Between a robot's wide foot and its slimmer body sits this shell, which also gives the obstacle sensors their view. Heights are from its lower edge. Below, after a 2 mm joint, is a rim of 480 mm diameter. Above, the body's shell starts at 99 mm with an inner radius of 194.4 mm, and a light strip 10 mm wide runs round just under it, its lead going in at the back. Four posts with M5 threads end at 105 mm, on a 178 mm radius, 58° and 122° to each side of the front. The sensors look out through the shell 17 mm up: infrared ones at 0 and ±32.5°, which sit 25.5 mm up and look 30° down, need 34 × 13 mm; ultrasonic pairs at ±16.5° have 16 mm cans 26 mm apart. A battery tray 188 mm wide slides out at the back, level with the lower edge; its load reaches 81 mm up, and its leads 97 mm to each side. Disinfectant is used daily. Yearly need: 12.

The shape is a cone that ends in a narrower collar. White ABS, vacuum-formed with a 3 mm wall, suits 12 a year, and the cone's slope gives more draft than forming needs.

The cone runs from 476 mm at the rim, just inside the foot's 480, to 405 mm at 82 mm. The collar above it, about 193 mm in radius, carries the light strip and then enters the body's shell, so one surface seats the strip and guides the next shell. Its top edge tapers to lead that shell on. A flange inward to 165 mm radius lies on the four posts.

The openings are cut after forming: three slots, four 16.5 mm holes for the ultrasonic cans, and a 6 mm hole for the strip's lead. The battery's mouth is 202 × 83.5 mm, which clears the tray by 7 mm on each side and the leads by 4. It is open at the rim, because the tray slides out at that level.

The model, in CadQuery:

```python
"""Flare."""

import math
import cadquery as cq

WALL = 3
FLARE_Z, FLARE_H = 116, 108  # its rim is 116 over the floor, and 2 over the foot's rim; the other heights in _Z count from the floor too
FLARE = [(238, 0), (202.5, 82, 5), (193.6, 85.5, 3), (193.2, 99, 6), (189, FLARE_H, 5), (0, FLARE_H)]
FLARE_OPENING = 165
FLARE_SCREWS = (178, (58, 122, 238, 302))
LOW_RING_Z = 208.8
LEAD_HOLE = 6  # at the back, between a strip's ends
RANGER_Z = 133
RANGER_SEAT = 214
RANGER_SLOT = (34, 13)
RANGERS = (-32.5, 0, 32.5, 180)
SONARS, SONAR_PITCH, SONAR_HOLE = (-16.5, 16.5), 26, 16.5
BAY = (202, 83.5, 10)
BAY_EDGE = 158
CLEAR = {3: 3.4, 4: 4.5, 5: 5.5, 6: 6.6, 8: 9}


def sin(angle):
    return math.sin(math.radians(angle))


def cos(angle):
    return math.cos(math.radians(angle))


def polar(radius, azimuth):
    return radius * sin(azimuth), -radius * cos(azimuth)


def ring_of(radius, azimuths):
    return [polar(radius, a) for a in azimuths]


def outward(azimuth, radius, z):
    """A place round the body, with z pointing out and y up."""
    return cq.Plane(
        origin=(*polar(radius, azimuth), z),
        xDir=(cos(azimuth), sin(azimuth), 0),
        normal=(*polar(1, azimuth), 0),
    )


def way_between(a, b):
    return (cq.Vector(*b[:2]) - cq.Vector(*a[:2])).normalized()


def beside(rows, gap):
    """The outline that runs a gap to the left of this one, with its corner radii."""
    ways = [way_between(a, b) for a, b in zip(rows, rows[1:])]
    out = []
    for row, a, b in zip(rows, [ways[0], *ways], [*ways, ways[-1]]):
        point = cq.Vector(*row[:2]) + cq.Vector(-a.y - b.y, a.x + b.x) * (gap / (1 + a.dot(b)))
        out.append((point.x, point.y, *(r - gap * math.copysign(1, a.cross(b).z) for r in row[2:])))
    return out


def lining(rows):
    """The inner outline of a shell, level with the outer one at the rim."""
    (r0, h0), (r1, h1, *corner), *rest = beside(rows, WALL)
    return [(r0 - h0 * (r1 - r0) / (h1 - h0), 0), (r1, h1, *corner), *rest]


def solid_of(rows):
    """All that an outline encloses as it goes round the axis."""
    outline = cq.Workplane("XZ").moveTo(*rows[0])
    for before, row, after in zip(rows, rows[1:], rows[2:]):
        a, b = way_between(before, row), way_between(row, after)
        corner = cq.Vector(*row[:2])
        reach = row[2] * math.tan(a.getAngle(b) / 2)
        start, end = corner - a * reach, corner + b * reach
        outline = outline.lineTo(start.x, start.y).tangentArcPoint((end.x, end.y), relative=False)
    return outline.lineTo(*rows[-1]).lineTo(0, rows[0][1]).close().revolve(360, (0, 0), (0, 1))


def shell_of(rows):
    return solid_of(rows).cut(solid_of(lining(rows)))


def skin_at(rows, height):
    """A shell's outer radius at a height over its rim, and how far it leans in there."""
    (r0, h0), (r1, h1) = next((a[:2], b[:2]) for a, b in zip(rows, rows[1:]) if a[1] <= height < b[1])
    slope = (r1 - r0) / (h1 - h0)
    return r0 + slope * (height - h0), -math.degrees(math.atan(slope))


def on_skin(rows, height, azimuth):
    """A place on a shell, with z square to its skin."""
    radius, lean = skin_at(rows, height)
    return outward(azimuth, radius, height).rotated((-lean, 0, 0))


flare_top = cq.Workplane("XY", origin=(0, 0, FLARE_H))
opening = flare_top.circle(FLARE_OPENING).extrude(-2 * WALL)
screw_holes = flare_top.pushPoints(ring_of(*FLARE_SCREWS)).circle(CLEAR[5] / 2).extrude(-WALL)

# Open toward the flare's rim.
width, high, corner = BAY
bay_mouth = (
    cq.Workplane("XZ", origin=(0, BAY_EDGE, 0))
    .rect(width, 2 * high)
    .extrude(-100)
    .edges("|Y")
    .fillet(corner)
)

lead_hole = (
    cq.Workplane(on_skin(FLARE, LOW_RING_Z - FLARE_Z, 180))
    .workplane(offset=0.5)
    .circle(LEAD_HOLE / 2)
    .extrude(-2 * WALL)
)

part = shell_of(FLARE).cut(opening).cut(screw_holes)

for a in RANGERS[:-1]:
    seat = outward(a, RANGER_SEAT, RANGER_Z - FLARE_Z)
    part = part.cut(cq.Workplane(seat).slot2D(*RANGER_SLOT).extrude(30))

part = part.cut(bay_mouth)

for a in SONARS:
    part = part.cut(
        cq.Workplane(outward(a, FLARE[0][0], RANGER_Z - FLARE_Z))
        .pushPoints([(-SONAR_PITCH / 2, 0), (SONAR_PITCH / 2, 0)])
        .circle(SONAR_HOLE / 2)
        .extrude(-25)
    )

result = part.cut(lead_hole)
```
